The bottom half of a single-use cell culture dish holds 36 ml of medium over at least 135 cm² of flat, clear floor, at most 3 mm above a microscope stage. Heights are from the bench. Holders need its wall 138 to 144 mm across outside. A loose lid rests on its rim at 19.5 mm through three pads, flat from radius 68.6 to 72.3 mm; the lid's skirt is 144.8 mm inside, 148 mm outside and ends at 11.4 mm, where gas must still enter. Stacked, it stands inside a ring 140.6 mm across and 0.9 mm high on another lid, which it mustn't lift when wet. A gloved hand lifts the filled, closed dish, 0.9 N, by this part; the rim bears 8.3 N. The lid's arrow, 64 mm from the axis, needs a matching mark. Use is at 4 to 37 °C; we need 2,000,000 a year.

The floor must be clear and flat, so I mould it in medical polystyrene, 1.1 mm thick. The flat is 138.8 mm across, 151 cm², and lies 2.3 mm above the stage.

The skirt hides the upper wall, so fingers need something of the base's own. A ring 149 mm across stands 0.5 mm beyond the centred skirt, with its top at 10.9 mm, 0.5 mm under the skirt's edge for gas. Its 540 rounded notches hold a wet glove. The mould parts at the ring's top, so the outer draft reverses there.

The wall, 142 to 142.6 mm across, leaves holders 8.6 mm below the ring. The rim's flat, from radius 70.5 to 70.9 mm, stays under the pads wherever the lid slides.

The foot, 139.6 mm across, keeps the floor 0.3 mm clear of the ring below. Two gaps in it let air under a wet floor. A raised arrow under the floor matches the lid's.

CAD program (CadQuery, mm):

```python
"""Base. Origin: the middle of the plane that the foot stands on."""

from math import cos, radians, sin, sqrt, tan
import cadquery as cq

WALL = 1.1  # floor and lower side wall
EDGE_R = 0.3
CORNER_R = 0.5
BEAD_R = 0.2  # edges of the foot's tip
BEAD_DRAFT = 5.0
GROWTH_D = 138.8  # the flat of the floor, inside its rounded corner
BASE_H = 19.5
BASE_DRAFT = 1.0
RIM_D = 142.4
RIM_DRAFT = 0.6
FOOT_D = 139.6
FOOT_W = 0.9
FOOT_H = 1.2  # in a stack it keeps the floor 0.3 above the ring of the lid below
FOOT_GAP_W = 8.0  # a gap at each side lets air under the floor, so that a wet foot can't lift the lid below
FOOT_GAP_H = 0.8
GRIP_D = 149.0
GRIP_Z = 10.9
GRIP_T = 1.1
GRIP_DRAFT = 3.0
TEETH = 540
TOOTH_H = 0.3
TOOTH_FLANK = 70  # slope between a round crest and a round root
ARROW_Y = 64.0  # one arrow on the lid, one under the floor
ARROW_L = 6.0
ARROW_W = 3.0
ARROW_H = 0.15
FLOOR_R = GROWTH_D / 2 + CORNER_R
FLOOR_Z = FOOT_H + WALL


def lean(height, angle):
    return height * tan(radians(angle))


def rim_r(z):
    """Outside radius of the base's upper wall at height z."""
    return RIM_D / 2 + lean(BASE_H - z, RIM_DRAFT)


def round_corners(wire, radius, *points):
    vertices = [
        min(wire.Vertices(), key=lambda v: (v.Center() - cq.Vector(r, 0, z)).Length)
        for r, z in points
    ]
    return wire.fillet2D(radius, vertices)


def bead(r, z, width, height):
    """Section of the foot from radius r outward; a negative height hangs it under z."""
    side = lean(abs(height), BEAD_DRAFT)
    return [(r, z), (r + side, z + height), (r + width - side, z + height), (r + width, z)]


def arrow(z):
    """Orientation arrow at height z, pointing to the back."""
    length = sqrt(ARROW_L**2 - (ARROW_W / 2) ** 2)
    tail = ARROW_Y - length / 3
    return (
        cq.Workplane("XY", origin=(0, 0, z))
        .polyline([(-ARROW_W / 2, tail), (ARROW_W / 2, tail), (0, tail + length)])
        .close()
    )


def polar(r, angle, z=0):
    return cq.Vector(r * cos(radians(angle)), r * sin(radians(angle)), z)


def waves(z, inset):
    """Outline of the grip at height z, moved inward by inset."""
    flanks = []
    for n in range(2 * TEETH):
        angle = (n + 0.5) * 180 / TEETH
        heading = angle + 90 - TOOTH_FLANK * (-1) ** n
        point = polar((GRIP_D - TOOTH_H) / 2, angle, z) + polar(inset, heading + 90)
        flanks.append((point, polar(1, heading)))
    return cq.Wire.assembleEdges(
        [
            cq.Edge.makeTangentArc(a, tangent, b)
            for (a, tangent), (b, _) in zip(flanks, flanks[1:] + flanks[:1])
        ]
    )  # crests and roots in turn


under = GRIP_Z - GRIP_T
ledge = RIM_D / 2 + WALL
floor = (FLOOR_R, FLOOR_Z)
heel = (FLOOR_R + WALL, FOOT_H)
rim = [(RIM_D / 2, BASE_H), (FLOOR_R + lean(BASE_H - FLOOR_Z, BASE_DRAFT), BASE_H)]
roots = [(heel[0] + lean(under - FOOT_H, BASE_DRAFT), under), (rim_r(GRIP_Z), GRIP_Z)]
foot = bead(FOOT_D / 2 - FOOT_W, FOOT_H, FOOT_W, -FOOT_H)

grip = cq.Workplane(
    obj=cq.Solid.makeLoft([waves(GRIP_Z, 0), waves(under, lean(GRIP_T, GRIP_DRAFT))], True)
).cut(cq.Workplane("XY").circle(ledge).extrude(BASE_H))

outline = [(0, FOOT_H), *foot, heel, roots[0], (ledge, under), (ledge, GRIP_Z), roots[1], *rim, floor, (0, FLOOR_Z)]
section = cq.Wire.makePolygon([cq.Vector(r, 0, z) for r, z in outline], close=True)
section = round_corners(section, CORNER_R, floor)
section = round_corners(section, EDGE_R, heel, *rim, *roots, foot[0], foot[3])
section = round_corners(section, BEAD_R, *foot[1:3])

gap = (
    cq.Workplane("YZ")
    .polyline(
        [
            (-FOOT_GAP_W / 2, 0),
            (FOOT_GAP_W / 2, 0),
            (FOOT_GAP_W / 2 - FOOT_GAP_H, FOOT_GAP_H),
            (-FOOT_GAP_W / 2 + FOOT_GAP_H, FOOT_GAP_H),
        ]
    )
    .close()
    .extrude(FOOT_D, both=True)
)

base = (
    cq.Workplane("XZ")
    .add(section)
    .toPending()
    .revolve(360, (0, 0), (0, 1))
    .cut(gap)
    .union(arrow(FOOT_H).extrude(-ARROW_H, taper=BEAD_DRAFT))
    .union(grip)
)

result = base
```
